Inside a diesel's cylindrical silencer, bored 177 mm, two baffles make three chambers, and a central duct must lead the gas from one end chamber to the other while opening the closed middle chamber to it as a resonator. Measured along the axis from mid-length, the 1.9 mm baffles are centred at 115 mm either way with 51 mm holes, the end plates' inner faces lie at 342 mm, and the gas enters from the side at 297.5 mm and leaves upward at 267.5 mm on the other side, both through pipes of 46.8 mm bore. The shell reaches about 300 °C, soot and condensate are present, and 400 a year are required.

A straight round duct through two round holes is simply a piece of tube. It is sawn from 50.8 x 2 mm S235, cross-drilled and welded to the baffles, which it also ties together before they slide into the shell.

The outside diameter leaves 0.2 mm in the baffles' holes for assembly. The 46.8 mm bore equals that of the inlet and outlet pipes, so the core is no narrower than the rest of the line.

The tube is 400 mm long and stands 84 mm into each end chamber. That leaves about 142 mm to the end plates, so the gas can turn freely into and out of its mouths.

Six 10 mm drillings, 30 mm apart, go through both walls and give twelve holes. The outermost edges lie 80 mm from the middle, well inside the baffles at 114 mm, so every hole opens into the resonator.

The model, in build123d:

```python
"""Silencer core."""

from build123d import *

Y = Vector(0, 1, 0)
Z = Vector(0, 0, 1)
CUT = Mode.SUBTRACT
EXHAUST_D = 50.8
EXHAUST_WALL = 2
EXHAUST_BORE = EXHAUST_D - 2 * EXHAUST_WALL
SILENCER_CORE_L, RESONATOR_HOLE, RESONATOR_YS = 400, 10, range(-75, 76, 30)


def discs(d, at=((0, 0),), bore=0):
    with BuildSketch() as sketch:
        with Locations(*at):
            Circle(d / 2)
            if bore:
                Circle(bore / 2, mode=CUT)
    return sketch.sketch


def prism(section, axis, start, end, mode=Mode.ADD):
    """Extrudes a section along X (drawn in y, z), Y (x, z) or Z (x, y)."""
    plane = Plane.YZ.offset(start) if axis.X else Plane.XZ.offset(-start) if axis.Y else Plane.XY.offset(start)
    extrude(plane * section, amount=end - start, dir=axis, mode=mode)


def about(width, centre=0):
    return centre - width / 2, centre + width / 2


with BuildPart() as part:
    prism(discs(EXHAUST_D, bore=EXHAUST_BORE), Y, *about(SILENCER_CORE_L))
    prism(discs(RESONATOR_HOLE, [(0, y) for y in RESONATOR_YS]), Z, *about(2 * EXHAUST_D), CUT)  # open to the resonator between the baffles

result = part.part
```
